A robot's head turns on two ball bearings round a fixed upright shaft. The upper one sits in the head's base plate; this part hangs below the plate and holds the lower one.

Depths are from the plate's underside.

- Upper bearing: 42 mm outside, standing 3 mm out of the plate.
- Lower bearing: 25 × 42 × 9 mm, from 27 to 36 mm down.
- Plate: 8 mm aluminium, which can be tapped.
- A rubber shaft seal for a 75 mm running surface stands still round the part; its lip touches 6 to 7 mm down.
- The shaft's flange lies 43 mm down. The housing round the part is 92 mm wide inside, below the seal.
- Load at 3 g: 1.4 kN sideways on the lower bearing.
- Outdoors; 30 a year.

Two jobs meet here: holding a bearing in line with another, and giving a seal something to run on. One turned piece of 6061 does both.

The 42 mm seat runs right up to the top face. There it is pushed over the 3 mm of upper bearing that stands out of the plate, so that bearing centres the hub and no dowels are needed. Face and seat are cut in one chucking, which keeps the two bearings square.

The flange is 75 mm across and 10 mm thick, and its rim is the seal's track. Bare aluminium would wear under the lip, so it is hard anodised. The body below is 52 mm across, which leaves a 5 mm wall round the bearing.

Four M4 screws on a 64 mm circle hold it. The load tips it with 1,400 × 31.5 = 44 N m, or about 400 N on the most loaded screw. The hub ends 39 mm down, 4 mm above the shaft's flange.

CAD program (OpenSCAD, mm):

```openscad
// Pan hub, upright as fitted. Heights are from the floor under the robot; the plate's underside is at z = 662.

$fn = 180;
eps = 0.01;

CLEAR_M4 = 4.5;
BEARING_6905 = [25, 42, 9];
LEAD_IN = 0.5;
PAN_SEAL = [75, 95, 10];  // DIN 3760, between the hub and the housing round it
PAN_BEARING_Z = [626, 659];
YOKE_Z = 670;  // the top of the head's base plate
YOKE_T = 8;    // its thickness
HUB_PCD = 64;
HUB_FLANGE = 10;
HEAD_SHOULDER = 37;

HEAD_SEAT_R = (BEARING_6905[1] - 0.02) / 2;  // seats 42 N7
YOKE_UNDER = YOKE_Z - YOKE_T;

// A half section (radius, z) to revolve about Z.
PAN_HUB_SECTION = [
    [HEAD_SHOULDER / 2, PAN_BEARING_Z[0] - 3],
    [25, PAN_BEARING_Z[0] - 3],
    [26, PAN_BEARING_Z[0] - 2],
    [26, YOKE_UNDER - HUB_FLANGE],
    [PAN_SEAL[0] / 2 - 1, YOKE_UNDER - HUB_FLANGE],
    [PAN_SEAL[0] / 2, YOKE_UNDER - HUB_FLANGE + 2],
    [PAN_SEAL[0] / 2, YOKE_UNDER],
    [HEAD_SEAT_R + LEAD_IN, YOKE_UNDER],
    [HEAD_SEAT_R, YOKE_UNDER - LEAD_IN],
    [HEAD_SEAT_R, PAN_BEARING_Z[0] - 0.2],
    [HEAD_SHOULDER / 2, PAN_BEARING_Z[0] - 0.2]  // the lip stays clear of the ring
];

module ring(pcd, count, start = 0) {
    for (k = [0 : count - 1])
        rotate([0, 0, start + 360 * k / count])
            translate([pcd / 2, 0, 0])
                children();
}

module pan_hub() {
    difference() {
        rotate_extrude()
            polygon(PAN_HUB_SECTION);
        translate([0, 0, YOKE_UNDER - HUB_FLANGE - eps])
            ring(HUB_PCD, 4, 45)
                cylinder(d = CLEAR_M4, h = HUB_FLANGE + 2 * eps);
    }
}

pan_hub();
```
